At the foot of a bottle-top pump, this body holds a check valve and takes the filling tube, which has a 7 mm bore. Its port opens downward in the valve block: measured down from the port's flat floor, the bore is 12.5 mm to 2.5 mm, then M14 x 1.5 to the mouth at 14 mm, and the pump's standing surface lies at 38.5 mm. Inside go an 8.5 x 2.5 mm ceramic seat with a 4 mm bore and, above it, a ball cage 8.5 mm across and 12.5 mm long, both to be held without play; a 10 x 1 mm O-ring seals against the floor at up to 3.3 bar. Below the mouth, the bottle's neck comes within 7.5 mm of the valve's axis. Strong reagents, 121 °C steam; 10,000 a year.

The body lies in the reagent, so it is PTFE, turned from rod with a milled hexagon.

Its 8.41 mm chamber grips seat and cage by 0.09 mm. PTFE creeps, so a press fit alone is not trusted. The chamber is 14.9 mm deep for a 15 mm stack, and screwing the body home clamps the last 0.1 mm against the port's floor.

Round the chamber's mouth a 10 mm step carries the O-ring, with 0.8 mm left for its 1 mm cord, a 20% squeeze. At 3.3 bar the 12 mm nose is pushed down with 113 x 0.33 = 37 N, which the thread takes easily.

The hexagon is 12 mm across flats. Its corners reach 6.9 mm from the axis and clear the neck. Below it a 7 mm spigot, 10 mm long, has a 7.5 mm barb for the tube, and a 4 mm bore like the seat's.

The part in CadQuery (millimetres):

```python
"""Inlet valve. z points up from the chamber's floor, on which the seat lies; the port's floor is at z = 15."""

import cadquery as cq

TIGHT = 0.09
GLAND = 0.8
VALVE_RING_D = 10
VALVE_M = 14
NOSE_D = 12
NOSE_L = 5
LEAD_IN = 0.5
WAY_D = 4
SEAT_D = 8.5
CHAMBER_D, MOUTH_D, MOUTH_L = SEAT_D - TIGHT, SEAT_D + 0.4, 0.8
STACK_L, NIP = 15, 0.1  # seat and retainer stand out of the body, so that screwing it home clamps the seat
INLET_AF, INLET_HEX, SPIGOT_D, SPIGOT_L, BARB_D, BARB_L = 12, 4, 7, 10, 7.5, 4


def turned(*points):
    """Revolves an outline of (radius, z) about the Z axis."""
    return cq.Workplane("XZ").polyline(points).close().revolve(360, (0, 0), (0, 1))


r, nose, face, end = VALVE_M / 2, STACK_L - NOSE_L, STACK_L - NIP, -INLET_HEX - SPIGOT_L

spigot = turned((0, end), (SPIGOT_D / 2 - 0.3, end), (BARB_D / 2, end + BARB_L - 1), (BARB_D / 2, end + BARB_L),
                (SPIGOT_D / 2, end + BARB_L), (SPIGOT_D / 2, 0), (0, 0))
body = turned((r, 0), (r, nose - LEAD_IN), (NOSE_D / 2, nose),
              (NOSE_D / 2, STACK_L - GLAND), (VALVE_RING_D / 2, STACK_L - GLAND), (VALVE_RING_D / 2, face),
              (MOUTH_D / 2, face), (CHAMBER_D / 2, face - MOUTH_L), (CHAMBER_D / 2, 0))
way = cq.Workplane("XY", origin=(0, 0, end)).circle(WAY_D / 2).extrude(-end)

result = (
    cq.Workplane("XY", origin=(0, 0, -INLET_HEX))
    .polygon(6, INLET_AF, circumscribed=True)
    .extrude(INLET_HEX)
    .rotate((0, 0, 0), (0, 0, 1), 30)
    .union(spigot)
    .union(body)
    .cut(way)
)
```
